Inside a robot's forearm joint, two thin motor leads run through a hollow drive shaft that spins at up to 2,500 rpm. They need a fixed wall between them and the shaft.

Distances are from the rear face of the holder, along the axis.
- Holder: fixed, 16 mm long, 80 mm outside, bore 48.2. Two M5 set screws, 16 mm long and 120 degrees apart, come in radially at 4.5 mm.
- Spinning bores: from 22.5 to 190 mm, 50 mm at the narrowest.
- A 28 mm tube runs through the middle. Its front end, at 428 mm, sits in a bearing on the axis. The leads, 7 mm each, lie beside it.
- Rubber clamps, made to suit your part, will join it to that inner tube at both ends.

The only load is the drag of the leads as the forearm rolls. Grease may reach the outside. Build rate: 300 a year.

The wall has to fit between the inner tube with its leads and the spinning bore. Drawn aluminium tube of 48 mm with a 1.5 mm wall leaves 1 mm to the 50 mm bore. Inside it is 45 mm, so the gap to the 28 mm tube is 8.5 mm and the 7 mm leads lie in it freely.

It is sawn to 195 mm, which reaches 5 mm past the last spinning edge, and deburred so that its ends don't cut the leads. No turning is needed.

The short holder can't aim a tube this long: 0.2 mm of play over 16 mm would let the far end wander by more than the 1 mm gap. The rubber clamp at the front has to centre it on the inner tube.

Two 5.1 mm holes, drilled in a jig 4.5 mm from the rear end and 120 degrees apart, take the tips of the set screws. They peg the tube against turning and sliding without denting it. The holes go right through, and a lead midway in the gap lies only 0.75 mm further in, so the screws mustn't be driven until they feel tight. Each is 16 mm long and goes in with thread locker until its outer end is 1.5 mm below the holder's 80 mm outside: 40 - 1.5 - 16 = 22.5 mm from the axis, so its tip is flush with the tube's inside.

CAD program (FreeCAD, mm):

```python
"""Roll tube."""

import math
import FreeCAD as App
import Part
from FreeCAD import Vector


def make_sleeve(bore, d, length):
    """A round tube that stands on z = 0; with no bore, a solid pin."""
    sleeve = Part.makeCylinder(d / 2, length)
    if bore:
        sleeve = sleeve.cut(Part.makeCylinder(bore / 2, length + 2, Vector(0, 0, -1)))
    return sleeve


TUBE_4 = (48, 1.5, 195)  # diameter, wall, length; it keeps the motor leads off the spinning drive shaft
PEG_ANGLES, PEG_Z = (30, 150), 4.5  # two set screws in the holder, fitted with thread locker, stand in holes of the roll tube


def round_tube(d, wall, length):
    return make_sleeve(d - 2 * wall, d, length)


tube = round_tube(*TUBE_4)
for angle in PEG_ANGLES:
    way = Vector(math.cos(math.radians(angle)), math.sin(math.radians(angle)), 0)
    tube = tube.cut(Part.makeCylinder(5.1 / 2, TUBE_4[0], Vector(0, 0, PEG_Z), way))

result = tube
Part.show(result)
```
